This is the right hand of a human-shaped waiter robot, palm up under a tray, thumb outwards; 150 are needed a year. A level 25 mm steel tube runs into it, and the tube's free end and axis are the datum: a 14 mm post already rises from the tube 16 mm behind the end, its screw with a 10 mm head is driven from below at the same place, and a flat tray rail lies 24 mm above the axis. The white forearm shell ends 62 mm behind the datum as an open oval, 60 wide and 44 high outside with a 3 mm wall, reaching 23 mm above the axis. Post and tube carry the tray, so the hand meets only knocks and wiping, and it may reach 80 mm ahead of the tube's end.

Fingers, thumb and a hollow palm in one piece would need a costly mould for 150 a year, so the hand is printed in PA12 powder, which is tough enough for knocks, and painted white.

The post is already there, so the hand must slide on from the front. A slot 16 wide, open to the rear, lets the post pass. Below it a 12 mm hole lets the screw's head and key in.

The tube enters a socket with 0.15 of glue gap all round, and a 6 mm rib supports it near its end. A cuff 16 long fits inside the forearm's open end, so the joint shows only as a line.

The palm has 3 mm walls, and loose powder leaves through socket, slot and hole. Its top stays 1 below the rail, so the tray never rests on it. The longest finger ends 58 ahead of the tube.

The part in build123d (millimetres):

```python
"""Right hand. x points ahead and z up; the tube, here called the core, ends at x = 324, and its axis lies at y = 0, z = 910."""

import math
from build123d import *

WRIST_X = 262
ARM_WALL = 3
CUFF_ROW = (-30, 30, 889, 933, 2.4)
PALM_ROWS = [(WRIST_X, *CUFF_ROW), (285, -38, 33, 888, 933, 2.7), (310, -46, 32, 890, 933, 3), (332, -47, 30, 894, 932, 3.2),
             (356, -42, 23, 907, 927, 3.2)]
FINGERS = [(-35, 368), (-18, 378), (-1, 382), (16, 377)]  # y and tip
KNUCKLE_X, KNUCKLE_Z, KNUCKLE_R, FINGER_Z, FINGER_R = 322, 909, 14, 921, 11
THUMB = ((280, 14, 912), 15, (336, 30, 919), 11)
CUFF = 16
GLUE = 0.15
HANGING = (Align.CENTER, Align.CENTER, Align.MAX)
CORE_D = 25
CORE_Z = 910
CORE_END = 324
RAIL_POSTS_X = (232, 308)
POST_NOTCH = 16
PALM_HOLE = 12


def smooth(rows, count):
    """Rows at even steps along a fair curve through the given ones."""
    steps = [math.dist(a[:4], b[:4]) for a, b in zip(rows, rows[1:])]
    rates = [[(v - u) / h for u, v in zip(a, b)] for a, b, h in zip(rows, rows[1:], steps)]
    inner = [[(p * k + q * h) / (h + k) for p, q in zip(a, b)] for a, b, h, k in zip(rates, rates[1:], steps, steps[1:])]
    slopes = [[2 * r - s for r, s in zip(rates[0], inner[0])], *inner, [2 * r - s for r, s in zip(rates[-1], inner[-1])]]
    out = []
    for i in range(count):
        s, k = i * sum(steps) / (count - 1), 0
        while k < len(steps) - 1 and s > steps[k]:
            s, k = s - steps[k], k + 1
        t, h = s / steps[k], steps[k]
        out.append([(1 + 2 * t) * (1 - t) ** 2 * a + t * (1 - t) ** 2 * h * p + t * t * (3 - 2 * t) * b + t * t * (t - 1) * h * q
                    for a, b, p, q in zip(rows[k], rows[k + 1], slopes[k], slopes[k + 1])])
    return out


def oval(a, b, n, start=180, count=32):
    """Points round an oval of half sizes a and b and fullness n."""
    ways = [(math.cos(t), math.sin(t)) for t in (math.radians(start + 360 * k / count) for k in range(count))]
    return [(a * c / (r := (abs(c) ** n + abs(s) ** n) ** (1 / n)), b * s / r) for c, s in ways]


def inset(rings, wall):
    """Rings of points moved in by a wall, square to the surface; the end rings stay flat."""
    inside, count = [], len(rings[0])
    for i, ring in enumerate(rings):
        before, after = rings[max(i - 1, 0)], rings[min(i + 1, len(rings) - 1)]
        inside.append([p - (ring[(k + 1) % count] - ring[k - 1]).cross(after[k] - before[k]).normalized() * wall for k, p in enumerate(ring)])
    for end in (0, -1):
        ring = rings[end]
        square = (ring[0] - ring[count // 2]).cross(ring[count // 4] - ring[-count // 4]).normalized()
        level = sum(p.dot(square) for p in inside[end]) / count
        inside[end] = [p + square * (level - p.dot(square)) for p in inside[end]]
    return inside


def lofted(rings, wall=0):
    """The solid through rings of points; with a wall, the room that is left inside it."""
    return Solid.make_loft([Wire([Edge.make_spline(ring, periodic=True, parameters=list(range(len(ring) + 1)))]) for ring in inset(rings, wall)])


def along_x(rows):
    return [[Vector(x, (y0 + y1) / 2 + y, (z0 + z1) / 2 + z) for y, z in oval((y1 - y0) / 2, (z1 - z0) / 2, n, start=90)] for x, y0, y1, z0, z1, n in rows]


def digit(root, root_r, tip, tip_r):
    """A finger: a taper with a round end."""
    length = (Vector(tip) - Vector(root)).length
    with BuildPart() as finger:
        with BuildSketch(Plane.XZ):
            Polygon((0, 0), (root_r, 0), (tip_r, length + tip_r), (0, length + tip_r), align=None)
        revolve()
        fillet(finger.edges().filter_by(GeomType.CIRCLE).sort_by(Axis.Z)[-1], tip_r - 1)
    return Plane(root, z_dir=Vector(tip) - Vector(root)) * finger.part


def make_left_hand():
    with BuildPart() as hand:
        add(lofted(along_x(smooth(PALM_ROWS, 10))))
        add(lofted(along_x([(x, *CUFF_ROW) for x in (WRIST_X - CUFF, WRIST_X + 1)]), ARM_WALL + GLUE))  # the cuff inside the forearm
        for y, tip in FINGERS:
            add(digit((KNUCKLE_X, y * 0.8 - 2, KNUCKLE_Z + 1), KNUCKLE_R, (tip - FINGER_R, y, FINGER_Z), FINGER_R))
        add(digit(*THUMB))
        with BuildPart(mode=Mode.SUBTRACT):  # hollow, but for a rib that carries the core
            add(lofted(along_x(smooth(PALM_ROWS, 10)[:-1]), ARM_WALL))
            split(bisect_by=Plane.YZ.offset(WRIST_X + 4), keep=Keep.TOP)
            with Locations((CORE_END - 4, 0, CORE_Z)):
                Box(6, 120, 60, mode=Mode.SUBTRACT)
        with BuildSketch(Plane.YZ.offset(CORE_END + 2)):  # socket for the core
            with Locations((0, CORE_Z)):
                Circle(CORE_D / 2 + GLUE)
        extrude(amount=-100, mode=Mode.SUBTRACT)
        with BuildSketch(Plane.XY.offset(CORE_Z)):  # slot for the rail post
            with Locations((RAIL_POSTS_X[1] - 50, 0)):
                SlotCenterToCenter(100, POST_NOTCH)
        extrude(amount=30, mode=Mode.SUBTRACT)
        with Locations((RAIL_POSTS_X[1], 0, CORE_Z)):  # way in for the tray's screw
            Cylinder(PALM_HOLE / 2, 30, align=HANGING, mode=Mode.SUBTRACT)
    return hand.part


result = mirror(make_left_hand(), Plane.XZ)
```
